- A robot finds its charger by infrared. This window covers the receivers and hides them from view.
- It fills a slot with round ends, 122 × 19 mm, in a plastic shell 2.8 mm thick. The slot's centre is 234 mm above the floor.
- The shell's outside there is curved: 163 mm from the robot's vertical axis in the middle, 158.6 mm at 60 mm to either side, both measured square to the slot's length. It leans in by 6 mm from the slot's top to its bottom.
- The outside must be flush, with no edge for fingernails.
- Behind it a round hood, 12.1 mm across at its end, ends 154 mm from the axis at the slot's middle.
- Indoors, wiped clean, poked by children.
- 6,000 a year, two to a robot.

Flush outside, with no edge to pick at, means fitting it from the inside. The window is a plug with a flange: the plug fills the slot with 0.1 mm of play all round and follows the shell's curve, and the flange reaches 4 mm past the slot behind the wall, where it is bonded. A finger pushes it inward, off the bond, so the flange has to be wide enough to hold by glue alone.

The material is a black polycarbonate that passes infrared; it looks opaque and takes knocks. The curve in two directions rules out a flat cut sheet, so it is injection moulded.

The back is hollowed to leave an even 2.4 mm in front of the receivers. The flange is 1.9 mm thick. In the middle the pane's back lies about 160 mm from the axis, and it stays at least 4 mm clear of the hood. The flange comes nearer: its lower inner edge passes the hood's end at about 1.9 mm.

The part in FreeCAD (millimetres):

```python
"""Dock window."""

import math

import FreeCAD as App
import Part
from FreeCAD import Vector

WALL = 2.8
TORSO = [(0, 173, 306, 608, 108, 4, 3.2), (60, 168, 301, 607, 114, 6, 3.1), (100, 159, 294, 602, 126, 11, 3.1), (130, 149, 286, 593, 139, 16, 3.1),
         (146, 142, 281, 581, 146, 19, 3.3), (157, 136, 276, 564, 150, 20, 3.5), (163, 132, 273, 552, 152, 20, 3.6)]
BELLY, RIDGE = 2.15, 0.03  # fullness below the belly; draft toward the seam
SIDE_X = 157
DOCK_Z, DOCK_SLOT = 234, (122, 19)
X = Vector(1, 0, 0)
Y = Vector(0, 1, 0)


def sin(angle):
    return math.sin(math.radians(angle))


def cos(angle):
    return math.cos(math.radians(angle))


def spline(points):
    curve = Part.BSplineCurve()
    curve.interpolate(Points=points, Parameters=[float(k) for k in range(len(points))])
    return curve.toShape()


def path(points):
    """A closed outline: a curve through the points, closed by a line."""
    return Part.Wire([Part.makeLine(points[-1], points[0]), spline(points)])


def stadium(w, h, at, y):
    """A stadium in (x, z) that lies at y."""
    x, z = at
    a, r = (w - h) / 2, h / 2
    p1, p2 = Vector(x - a, y, z - r), Vector(x + a, y, z - r)
    p3, p4 = Vector(x + a, y, z + r), Vector(x - a, y, z + r)
    return Part.Face(Part.Wire([Part.LineSegment(p1, p2).toShape(), Part.Arc(p2, Vector(x + a + r, y, z), p3).toShape(),
                                Part.LineSegment(p3, p4).toShape(), Part.Arc(p4, Vector(x - a - r, y, z), p1).toShape()]))


def smooth(table, x):
    """The row at x of a table, on curves that pass through its rows."""
    k = max(0, min(len(table) - 2, sum(row[0] <= x for row in table) - 1))
    a, b, before, after = table[k], table[k + 1], table[max(k - 1, 0)], table[min(k + 2, len(table) - 1)]
    h = b[0] - a[0]
    t = (x - a[0]) / h

    def slope(p, q, r, i):
        u, v = q[0] - p[0], r[0] - q[0]
        return ((q[i] - p[i]) / u * v + (r[i] - q[i]) / v * u) / (u + v) if u and v else (r[i] - p[i]) / (u + v)

    return [(1 + 2 * t) * (1 - t) ** 2 * a[i] + t * (1 - t) ** 2 * h * slope(before, a, b, i) + t * t * (3 - 2 * t) * b[i] + t * t * (t - 1) * h * slope(a, b, after, i)
            for i in range(1, len(a))]


def oval(turn, n):
    """A point of the unit oval of fullness n: 2 is a circle."""
    k = (abs(sin(turn)) ** n + abs(cos(turn)) ** n) ** (-1 / n)
    return k * sin(turn), k * cos(turn)


def under(point, u, v, depth):
    """The point at that depth under the skin point(u, v)."""
    inward = (point(u + 0.01, v) - point(u - 0.01, v)).cross(point(u, v + 0.01) - point(u, v - 0.01)).normalize()
    return point(u, v) + inward * depth


def level(point, u, v, depth, axis, at):
    """The same, where it crosses the plane at that value of that axis; u is a first guess."""
    for _ in range(3):
        a, b = (under(point, w, v, depth).dot(axis) for w in (u, u + 0.01))
        u += (at - a) * 0.01 / (b - a)
    p = under(point, u, v, depth)
    return p + axis * (at - p.dot(axis))


TORSO_ROWS = [(-r[0], *r[1:]) for r in TORSO[:0:-1]] + TORSO
TURNS = [-4, 2, 8, 15, 22, 29, 36, 43, 50, 57, 64, 72, 80, 88, 96, 105, 114, 123, 132, 141, 150, 159, 168, 176, 184]


def torso_point(x, turn):
    """The torso's skin at x; turn runs from 0 (top) over the front to 180 (bottom)."""
    depth, mid, top, bottom, lean, full = smooth(TORSO_ROWS, x)
    out, up = oval(turn, full if cos(turn) > 0 else BELLY)
    y = (depth - lean * max(up, 0) ** 1.6) * out
    return Vector(x, -y, mid + up * ((top - mid if up > 0 else mid - bottom) - RIDGE * y))


def torso_body(depth=0):
    """The front half of the torso, or what lies that deep under its skin; it runs on past its seams."""
    stations = [(SIDE_X + 1.5 + depth / 4) * math.sin(k / 11) / math.sin(1) for k in range(-11, 12)]
    sections = [path([level(torso_point, x, turn, depth, X, x) for turn in TURNS]) for x in stations]
    return Part.makeLoft(sections, True, False, False, 8)


def inlay(body, prism):
    """A window that lies flush in a shell, with a flange that is bonded behind the wall."""
    plug = body(0).common(prism(-0.1)).fuse(body(WALL + 0.08).common(prism(4)))
    return plug.cut(body(WALL + 2)).cut(body(WALL - 0.4).common(prism(-2.4)))


def dock_prism(grow):
    face = stadium(DOCK_SLOT[0] + 2 * grow, DOCK_SLOT[1] + 2 * grow, (0, DOCK_Z), -200)
    return face.extrude(Y * 70)


result = inlay(torso_body, dock_prism)
Part.show(result)
```
